- Front body shell of a tracked pool robot, between chassis and top cover.
- Datum: x from the centre plane, y rearward from mid-wheelbase, z from the pool floor.
- Chassis: rim z 133, 3.5 mm screws from below at x ±153.5, y −136 and −94. Two posts at (±60, −178), top z 124. The 15 mm drive shafts pass through its side walls (|x| 143 to 146) at y −115.4, z 91, in slots about 18 mm wide that are open at the rim.
- Top cover: screwed from below through seats at (±101, −150, z 204) and (±122, −94, z 180).
- Lifting by the top cover's handle pulls 160 N at each front seat and 210 N at each front chassis screw.
- Light unit: 173 mm wide, underside z 149, screws at (±54, −133).
- Push switch: 12 mm with a flat, at (−97, −121), seat z 200.
- Side frames: radius 63 about y −143, z 71, out to |x| 170.5. Tracks start at 171.5.
- A pump hood and three plugs rise from the chassis through z 149, behind y −130.
- Side covers begin at y −82.5.
- Sun, chlorine. 20,000 a year.

Sun and chlorine point to ASA, and a shell with this many seats is best moulded in one piece with 3 mm walls.

The lifting load decides the inside. Four hollow posts rise to the top cover's seats, and the screw heads sit inside them. A post is 14 mm outside and about 9 mm inside at its top, so 160 N gives under 2 MPa. Bosses on the chassis rim take the 210 N. Two tubes stand on the chassis posts and prop the low front apron.

A shelf at z 149 carries the light unit, with openings behind it for what rises from the chassis. A wider post holds the switch, and its hole has the flat that keeps it from turning.

The mudguards' edge runs 64 mm above the axle, 1 mm over the side frames. At x 170 it stays 1.5 mm inside the tracks. Round the front bend, though, it clears the side frames by only 0.4 mm, which the tolerances of two large mouldings can use up. The edge there must be cut back by 0.6 mm before the tool is made. All posts are drawn along z, so the core forms the whole inside.

The model, in build123d:

```python
"""Front cover."""

import math
from functools import cache
from build123d import *

WALL = 3
DRAFT = 1
LEAST_DRAFT = 0.6
SEAM = 0.6  # gap between neighbouring covers
WHEELBASE = 300
AXLE_Y = WHEELBASE / 2
AXLE_Z = 71
MODULE = 2
RING_TEETH = 54
PINION_TEETH = 14
DRIVE_ANGLE = 30  # the drive pinion lies behind and above the front axle
DRIVE_OFFSET = MODULE * (RING_TEETH - PINION_TEETH) / 2
DRIVE_Y = -AXLE_Y + DRIVE_OFFSET * math.cos(math.radians(DRIVE_ANGLE))
DRIVE_Z = AXLE_Z + DRIVE_OFFSET * math.sin(math.radians(DRIVE_ANGLE))
FOOT_Z, BELT_Z = 112, 160
CANOPY = [  # y; half width at the foot, the belt line and the shoulder; heights of shoulder, band and crown; bulge of the flank
    (-204, 84, 75, 64, 231.5, 233.5, 237.5, 1),
    (-190, 108, 96, 79, 230.5, 232.5, 237.5, 1.5),
    (-172, 129, 117, 92, 229, 231, 237.5, 2.5),
    (-150, 144, 132, 102, 227, 229, 237, 4),
    (-117, 156, 145, 110, 224, 225.5, 236, 5),
    (-81, 162, 151.5, 112, 221.5, 223, 235.5, 5.5),
    (-20, 163, 153, 111, 220, 222, 235, 5.5),
    (41, 163, 152.5, 109, 217.5, 220, 232.5, 5.5),
    (112, 163, 148, 107, 209.5, 212.5, 223, 4.5),
    (184, 164, 137, 104, 195, 197.5, 203, 2),
    (196, 164, 134, 103.5, 192, 194.5, 199, 1.5)]
SKIRT_BEND = [  # angle round the front axle; then, from the axle, height of the edge, x and height of ridge, ledge and valley, height of the middle
    (4, 61, 154, 63, 146, 63, 126, 59, 62),
    (25, 62, 154, 65.5, 146, 65.5, 126, 61, 64),
    (47, 64, 154, 70.5, 146, 70.5, 125, 64, 66),
    (69, 67, 154, 77, 146, 77.5, 124, 71, 70),
    (90, 68, 155, 81, 147, 82, 124, 81, 80)]
SKIRT_RUN = [  # the same along y
    (-117, 68, 159, 84, 150, 85, 124, 85, 85),
    (-82, 68, 162, 87, 153, 88.5, 124, 88.5, 88.5),
    (-20, 68, 163, 89, 154, 91, 124, 91, 91),
    (45, 68, 162.5, 90, 153.5, 92, 124, 92, 92),
    (112, 68, 157, 90.5, 149, 92, 122, 92, 92),
    (180, 68, 145, 89.5, 138, 90.5, 112, 90.5, 90.5)]
SKIRT_X, SKIRT_EDGE = 170, 64  # half width at the lower edge, and the edge's height above the axles
SPLIT_Y = -82.5  # seam between the front covers and the lid and side covers
BOW_Y = 455  # the front faces are arcs in plan about this upright axis
TURRET_FACE, TURRET_LEAN, TURRET_CORNER = [(-194, 70), (-191, 250)], [(-210, 70), (-163, 250)], 30
JAW_SEAM = [(-117, 156.7), (-141, 166), (-158, 176.5), (-176, 192), (-190, 207), (-204, 213)]
JAW_END = (SPLIT_Y + 8, 160.9)
APRON_EDGE = [(129, 99), (145, 89), (180, 87)]
MOUTH_X, MOUTH_Z, MOUTH_CORNER = 87, 149, 16
BUTTON_AT = (-97, -121)
HOOD_SCREWS = [(101, -150, 204), (-101, -150, 204), (122, -94, 180), (-122, -94, 180)]
SWITCH_Z = 200
SWITCH_FLAT = 5.5
NOSE_SCREWS = [(54, -133), (-54, -133)]
TUB_X = 146
RIM_Z = 133
COVER_X = 153.5
FRONT_SCREWS = [(COVER_X, -136), (COVER_X, -94)]
APRON_PROPS, APRON_BOSS_Z = [(60, -178), (-60, -178)], 124
FRAME_X = 161
POWER_AT, SIGNAL_AT = (77, -105), [(-68, -96), (-95, -98)]


def polar(radius, degrees):
    return radius * math.cos(math.radians(degrees)), radius * math.sin(math.radians(degrees))


def slope(degrees):
    return math.tan(math.radians(degrees))


def rect(u0, u1, v0, v1, r=0):
    return [(u0, v0, r), (u1, v0, r), (u1, v1, r), (u0, v1, r)]


def both(half):
    """The right half of an outline, counter-clockwise, with its mirror image."""
    return [*half, *((-p[0], *p[1:]) for p in reversed(half) if p[0])]


def grown(points, by):
    """A counter-clockwise outline of (u, v, corner radius), moved outward."""
    out = []
    for a, b, c in zip(points[-1:] + points[:-1], points, points[1:] + points[:1]):
        p, q = (Vector(b[:2]) - Vector(a[:2])).normalized(), (Vector(c[:2]) - Vector(b[:2])).normalized()
        spot = Vector(b[:2]) + Vector(p.Y + q.Y, -p.X - q.X) * (by / (1 + p.dot(q)))
        r = b[2] if len(b) > 2 else 0
        out.append((spot.X, spot.Y, r and max(r + math.copysign(1, p.cross(q).Z) * by, 0.3)))
    return out


def outline(points, plane=Plane.XY, level=0):
    """The closed wire through (u, v, corner radius)."""
    place, corners = lambda v: plane.from_local_coords((v.X, v.Y, level)), []
    for a, b, c in zip(points[-1:] + points[:-1], points, points[1:] + points[:1]):
        spot, r = Vector(b[:2]), b[2] if len(b) > 2 else 0
        p, q = (Vector(a[:2]) - spot).normalized(), (Vector(c[:2]) - spot).normalized()
        half = math.acos(max(p.dot(q), -1)) / 2
        leg = r / math.tan(half)
        corners.append([spot + p * leg, spot + (p + q).normalized() * (r / math.sin(half) - r), spot + q * leg] if r else [spot])
    edges = []
    for here, ahead in zip(corners, corners[1:] + corners[:1]):
        if len(here) == 3:
            edges.append(Edge.make_three_point_arc(*map(place, here)))
        if (here[-1] - ahead[0]).length > 1e-5:
            edges.append(Edge.make_line(place(here[-1]), place(ahead[0])))
    return Wire(edges)


def block(points, base, tip, draft=0, plane=Plane.XY, by=0):
    """An outline on the plane, from one level to another; it narrows by the draft toward the tip."""
    first = outline(grown(points, by), plane, base)
    if not draft:
        return Solid.extrude(Face(first), plane.z_dir * (tip - base))
    return Solid.make_loft([first, outline(grown(points, by - abs(tip - base) * slope(draft)), plane, tip)], ruled=True)


def turned(profile, at=(0, 0), plane=Plane.XY):
    """A profile of (radius, level), turned about the plane's normal through a point."""
    origin = plane.from_local_coords(at)
    return Solid.revolve(Face(outline(profile, Plane(origin, plane.x_dir, -plane.y_dir))), 360, Axis(origin, plane.z_dir))


def peg(at, d, base, tip, draft=0, plane=Plane.XY):
    return turned([(0, base), (d / 2, base), (d / 2 - abs(tip - base) * slope(draft), tip), (0, tip)], at, plane)


def boss(at, root, tip, screw=3.5, plane=Plane.XY):
    """A tube with the pilot hole and lead-in for a thread-forming screw."""
    pilot, outer, way, grow = round(0.8 * screw, 1) / 2 + 0.05, screw + 0.4, math.copysign(1, root - tip), taper(abs(root - tip))
    return turned([(pilot - grow, root), (outer + grow, root), (outer, tip), (pilot + 0.4, tip), (pilot, tip + way * 0.6)], at, plane)


def post(at, root, tip, inset=0, d=14, plane=Plane.XY):
    """A hollow post in which a screw's head sits; with an inset, its inside."""
    way = math.copysign(1, tip - root)
    return peg(at, d - 1.7 * inset, tip - way * inset, root, -DRAFT, plane)


def pair(points):
    return [(side * x, *rest) for x, *rest in points for side in (1, -1)]


def handed(shape):
    return [shape, shape.mirror(Plane.YZ)]


def evened(rows, count):
    """Rows at even steps, on curves that pass through the given ones."""
    steps = [math.hypot(b[0] - a[0], max(abs(v - u) for u, v in zip(a[1:], b[1:]))) for a, b in zip(rows, rows[1:])]
    rates = [[(v - u) / h for u, v in zip(a, b)] for a, b, h in zip(rows, rows[1:], steps)]
    slopes = [rates[0], *([2 * p * q / (p + q) if p * q > 0 else 0 for p, q in zip(a, b)] for a, b in zip(rates, rates[1:])), rates[-1]]
    out = []
    for i in range(count):
        s, k = i * sum(steps) / (count - 1), 0
        while k < len(steps) - 1 and s > steps[k]:
            s, k = s - steps[k], k + 1
        t, h = s / steps[k], steps[k]
        out.append([(1 + 2 * t) * (1 - t) ** 2 * a + t * (1 - t) ** 2 * h * p + t * t * (3 - 2 * t) * b + t * t * (t - 1) * h * q
                    for a, b, p, q in zip(rows[k], rows[k + 1], slopes[k], slopes[k + 1])])
    return out


def sunk(points, inset, drift=None):
    """An open counter-clockwise line of (u, v), moved inward. drift: how each point moves from section to section."""
    ways = [(Vector(b) - Vector(a)).normalized() for a, b in zip(points, points[1:])]
    normals, out = [Vector(-w.Y, w.X) for w in ways], []
    for k, spot in enumerate(points):
        m, n = normals[max(k - 1, 0)], normals[min(k, len(normals) - 1)]
        dm, dn = (inset * math.hypot(1, v.dot(drift[k]) if drift else 0) for v in (m, n))
        if m.dot(n) > 0.9:
            out.append(Vector(spot) + (m * dm + n * dn) / (1 + m.dot(n)))
        else:
            out.append(Vector(spot) + Vector(dm * n.Y - dn * m.Y, dn * m.X - dm * n.X) / m.cross(n).Z)
    return [(p.X, p.Y) for p in out]


def creased(points, creases):
    """The closed wire through points: curves from crease to crease, and a line back to the start."""
    runs = [points[a:b + 1] for a, b in zip(creases, creases[1:])]
    edges = [Edge.make_line(*run) if len(run) == 2 else Edge.make_spline([Vector(p) for p in run], parameters=list(range(len(run)))) for run in runs]
    return Wire([*edges, Edge.make_line(points[-1], points[0])])


def under(curve, ends, x0=-200, x1=200):
    """All that lies under a side-view curve of (y, z); ends: further corners that close it."""
    top = Edge.make_spline([Vector(x0, y, z) for y, z in curve])
    rest = Wire.make_polygon([(x0, y, z) for y, z in (curve[-1], *ends, curve[0])], close=False)
    return Solid.extrude(Face(Wire([top, *rest.edges()])), (x1 - x0, 0, 0))


def bores(spots, d, low, high, plane=Plane.XY):
    return [peg(at[:2], d, low, high, plane=plane) for at in spots]


def taper(length):
    return length * slope(LEAST_DRAFT)


def canopy_line(y, foot, belt, shoulder, shoulder_z, band_z, crown_z, bulge):
    chord = Vector(shoulder - belt, shoulder_z - BELT_Z)
    flank = Vector(belt, BELT_Z) + chord / 2 + Vector(chord.Y, -chord.X).normalized() * bulge
    return both([((foot + belt) / 2 + 2, FOOT_Z + 14), (belt, BELT_Z), (flank.X, flank.Y), (shoulder, shoulder_z),
                 (0.72 * shoulder, band_z + 0.16 * (crown_z - band_z)), (0.37 * shoulder, crown_z - 0.23 * (crown_z - band_z)), (0, crown_z)])


@cache
def canopy(inset=0):
    """Lid, top cover and turret: two flanks and a crowned roof."""
    rows = evened(CANOPY, 16)
    lines, wires = [canopy_line(*row) for row in rows], []
    for k, row in enumerate(rows):
        a, b = max(k - 1, 0), min(k + 1, len(rows) - 1)
        drift = [(Vector(q) - Vector(p)) / (rows[b][0] - rows[a][0]) for p, q in zip(lines[a], lines[b])]
        line = sunk(lines[k], inset, drift)
        run = (Vector(line[0]) - Vector(line[1])) * 0.8
        foot = (line[0][0] + run.X * 0.6, line[0][1] + run.Y - inset)
        wires.append(creased([(x, row[0], z) for x, z in (foot, *line, (-foot[0], foot[1]))], [0, 4, 10, 14]))
    return Solid.make_loft(wires)


def skirt_line(edge, ridge_x, ridge, ledge_x, ledge, valley_x, valley, middle):
    across = [(valley_x * (1 - k / 5), middle + (valley - middle) * (1 - k / 5) ** 2) for k in range(6)]
    return both([(SKIRT_X + 0.6, 45), (SKIRT_X, edge), ((SKIRT_X + ridge_x) / 2, (edge + ridge) / 2 + 0.4), (ridge_x, ridge), (ledge_x, ledge), *across])


@cache
def skirt(inset=0):
    """Apron, mudguards and side covers: one body that bends round the front axle."""
    per_degree, wires = math.radians(AXLE_Z), []
    rows = [((angle - 90) * per_degree, *rest) for angle, *rest in SKIRT_BEND] + [(y + AXLE_Y, *rest) for y, *rest in SKIRT_RUN]
    for run, *row in evened(rows, 20):
        forward, up = polar(1, 90 + min(run, 0) / per_degree)
        line = sunk(skirt_line(*row), inset)
        line = [(line[0][0], 45 - inset), *line[1:-1], (line[-1][0], 45 - inset)]
        wires.append(creased([(x, -AXLE_Y + max(run, 0) - forward * h, AXLE_Z + up * h) for x, h in line], [0, 1, 3, 4, 16, 17, 19, 20]))
    return Solid.make_loft(wires)


def bowed(line, inset=0):
    """All that lies behind a front face, which is a side-view line swung about an upright axis."""
    face, axis = sunk([(BOW_Y - y, z) for y, z in line], inset), Axis((0, BOW_Y, 0), (0, 0, 1))
    corners = [*face, (400, face[-1][1]), (400, face[0][1])]
    return Solid.revolve(Face(outline(corners, Plane(axis.position, (0, -1, 0), (-1, 0, 0)))), 60, axis).rotate(axis, -30)


def fronted(face, corner, inset):
    """The canopy's front end, with its two upright corners rounded."""
    body = (canopy(inset) & bowed(face, inset)).solid()
    front = min(body.faces(), key=lambda f: f.normal_at().Y)
    return body.fillet(corner - inset, sorted(front.edges(), key=lambda e: -abs(e.center().X))[:2])


def below_jaw(lift=0):
    """Under the seam between top cover and front cover."""
    y, z = JAW_SEAM[-1]
    return under([(y, z + lift * math.hypot(1, min(k, 2) * 0.45)) for k, (y, z) in enumerate(JAW_SEAM)],
                 [(y - 30, z + lift), (y - 30, 60), (JAW_END[0], 60), (JAW_END[0], JAW_END[1] + lift + min(lift, 0) * 3)])


def behind(y, lean=-1):
    """Behind a seam across the robot, which leans by the least draft."""
    return block([(y + lean * taper(z - RIM_Z), z) for z in (260, 40)] + [(260, 40), (260, 260)], -200, 200, plane=Plane.YZ)


def mouth(inset=0):
    wires = [outline(grown(both([(MOUTH_X + flare, MOUTH_Z - flare * 0.7, MOUTH_CORNER), (MOUTH_X + 22 + flare, 230)]), inset), Plane.XZ, -y)
             for y, flare in ((-206, 9), (-183 + inset * 0.3, 0), (-112 + inset, 0))]
    return Solid.make_loft(wires, ruled=True)


def front_body(inset=0):
    turret = fronted(TURRET_FACE, TURRET_CORNER, inset) & bowed(TURRET_LEAN, inset) & below_jaw(-SEAM - inset)
    turret -= block([(-220, 60), (0, 60), (0, 128 - inset), (-160, 128 - inset), (-185, 113 - inset), (-220, 113 - inset)], -200, 200, plane=Plane.YZ)
    body = skirt(inset).cut(behind(SPLIT_Y + 4 + inset)).fuse(turret).cut(mouth(inset))
    posts = [post((x, y), 140 - inset, z, inset, 14) for x, y, z in HOOD_SCREWS] + [post(BUTTON_AT, 140 - inset, SWITCH_Z, inset, 25)]
    return body.fuse(*posts)


def below_skirt(lift=0):
    """What is cut from the lower edge of mudguards and side covers."""
    side = [(200, 60), (200, AXLE_Z + SKIRT_EDGE + lift), (-AXLE_Y - 10, AXLE_Z + SKIRT_EDGE + lift, 25),
            (-AXLE_Y - 41, AXLE_Z + 45 + lift, 45), (-AXLE_Y - 57 - lift, AXLE_Z + 14, 20), (-AXLE_Y - 60, 60)]
    return handed(block(side, FRAME_X + 3, 200, plane=Plane.YZ))


def below_apron(lift=0):
    return block(both([(APRON_EDGE[-1][0], 40), *((x, z + lift) for x, z in APRON_EDGE[::-1])]), 100, 250, plane=Plane.XZ)


def switch_hole(low, high, by=0):
    """The switch's thread with the flat that keeps it from turning."""
    return peg((0, 0), 12 + 2 * by, low, high) & block(rect(-7, SWITCH_FLAT + by, -7, 7), low, high)


bosses = [boss(at, 165, RIM_Z) for at in pair(FRONT_SCREWS)] + [boss(at, MOUTH_Z, MOUTH_Z - 11) for at in NOSE_SCREWS]
# Tongues close the chassis' slots over the drive shafts
tongue = block(rect(TUB_X - 3.2, TUB_X - 0.2, DRIVE_Y - 8.6, DRIVE_Y + 8.6), 154.5, DRIVE_Z + 9, LEAST_DRAFT)
opening = both([(0, -131), (42, -131, 6), (46, -119, 6), (83, -119, 6), (83, -60)])
with BuildPart() as cover:
    add(front_body())
    add(front_body(WALL).cut(*bosses), mode=Mode.SUBTRACT)
    add(handed(tongue))
    add([behind(SPLIT_Y), below_apron()], mode=Mode.SUBTRACT)
    add(below_skirt(), mode=Mode.SUBTRACT)
    # Two tubes prop the apron on the chassis
    add([turned([(2.5, MOUTH_Z - 2), (4.8, MOUTH_Z - 2), (4.55, APRON_BOSS_Z), (2.75, APRON_BOSS_Z)], at) for at in APRON_PROPS])
    # Ways for the pump, the plugs, the switch and the screws
    add([block(opening, 135, 175), *(block(rect(x - r, x + r, y - r, SPLIT_Y + 20, r), 135, 175) for (x, y), r in ((POWER_AT, 14), (SIGNAL_AT[1], 9.3)))],
        mode=Mode.SUBTRACT)
    add([Pos(BUTTON_AT) * switch_hole(SWITCH_Z - 5, SWITCH_Z + 1, 0.1), *(peg((x, y), 3.9, z - 5, z + 1) for x, y, z in HOOD_SCREWS),
         *bores(NOSE_SCREWS, 2.8, MOUTH_Z - 5, MOUTH_Z + 1)], mode=Mode.SUBTRACT)

result = cover.part
```
